The centre wing of our aircraft has a main spar and a lighter rear spar. Pushed fore and aft, each would bend alone. Design the panel that ties them together between two ribs.

Take the main spar's mid-plane as y = 0 and the wing's datum line as z = 0.
- Main spar rear face: y 23.5, flat and 160 mm high.
- Rear spar front face: y 380, flat from z −5 to 45.
- Free length between rib flanges: 409 mm.

The wing skins above and below share the work. This panel's part is 1.8 kN of fore-and-aft shear at ultimate load. It sits in a closed, dry bay, and cannot be reached once the skins are on. Seventy-two a year.

The load is shear in the panel's own plane, so thin sheet does the job if its edges are well held. I use 1 mm 5052-H32, laser-cut and bent into a channel.

The channel is 356.3 mm wide, which leaves about 0.1 mm for the bond at each spar. It is 407 mm long, 1 mm short of the rib flange at each end.

Both flanges turn up 25 mm from z −3, so the rear one lies wholly on the rear spar's flat face. Bond stress in shear is low: the bend leaves 22.5 mm of each flange flat on its spar, and 5 N/mm of shear flow over that is 0.2 MPa.

The sheet itself sees 1,800 / 356 = 5 MPa. A panel this size, held on all four edges, buckles at roughly 4 to 7 MPa, depending on how firmly they are held.

The spars hold only two of them. With its ends free, the panel would wrinkle below about 4.6 MPa, short of ultimate load, and its corners would pull at the flange bonds with some 3 × 1,800 / 407 = 13 N/mm, which can peel them. So each end is tied to its rib by a 1 mm aluminium angle, 320 mm long. Its 35 mm leg is riveted under the sheet, and its 20 mm leg points down and is riveted to the rib's web, which stands 1 mm from the sheet at one end and 16 mm at the other. Eight 3.2 mm rivets in each leg, clear of the rib's holes, take 225 N apiece. Where two panels meet at a rib, one row goes through both angles and the web between them.

The panel has eight 3.3 mm holes for these rivets at each end, 9.5 mm in. The angles are pieces of their own, two to a panel, and I ask the centre wing's designer to add them. They and the rib's web are drilled at fitting. The angle at the 1 mm end is riveted to the panel on the bench, the other to its rib before the panel is lowered in.

So held, it may wrinkle near ultimate load and then carry on in diagonal tension, which I accept. There are no other holes, since they would bring buckling forward.

The model, in OpenSCAD:

```openscad
// Drag web. It ties the main spar to the rear spar, so that the two take the wing's fore-and-aft load as one beam.
//
// x runs along the span from the panel's middle. y = 0 is midway between the spars, 201.75 behind the main spar's mid-plane.
// z = 0 is the panel's underside, which lies at z = -3 in the wing.

$fn = 96;

BOND = 0.1;
SPAR_Y = 5350;
RIB_FLANGE = 16;
CENTRE_RIBS = [615, 1040, 1465, 1890];
CAP_W = 41;
WEB = 3;
SPAR_FACE = CAP_W / 2 + WEB;
DRAG_WEB_T = 1;
DRAG_WEB_FLANGE = 25;
REAR_SPAR_W = 30;
GEAR_Y = 5680;
CLAMP_W = 90;
REAR_SPAR_AT = GEAR_Y + CLAMP_W / 2 + 5 + REAR_SPAR_W / 2 - SPAR_Y;

DRAG_WEB_W = REAR_SPAR_AT - REAR_SPAR_W / 2 - SPAR_FACE;
DRAG_WEB_HALF = (CENTRE_RIBS[1] - CENTRE_RIBS[0] - RIB_FLANGE) / 2 - 1;
RIVET_HOLE = 3.3;
RIVETS = [for (s = [1, -1], k = [0:7]) [s * (DRAG_WEB_HALF - 9.5), 42 * (k - 3.5)]];  // they hold the angles that tie the ends to the ribs

// A rectangle that stands on y = 0, with its two lower corners rounded.
module trough(width, height, radius) {
    hull() {
        for (s = [-1, 1])
            translate([s * (width / 2 - radius), radius])
                circle(radius);
        translate([-width / 2, radius])
            square([width, height - radius]);
    }
}

// The section of a bent channel of that outer size, with its back on y = 0. radius: inside the bends.
module channel(width, height, thickness, radius) {
    difference() {
        trough(width, height, radius + thickness);
        translate([0, thickness])
            trough(width - 2 * thickness, height, radius);
    }
}

difference() {
    rotate([90, 0, 90])
        linear_extrude(2 * DRAG_WEB_HALF, center = true)
            channel(DRAG_WEB_W - 2 * BOND, DRAG_WEB_FLANGE, DRAG_WEB_T, 1.5);
    for (p = RIVETS)
        translate(p)
            cylinder(h = 3 * DRAG_WEB_T, d = RIVET_HOLE, center = true);
}
```
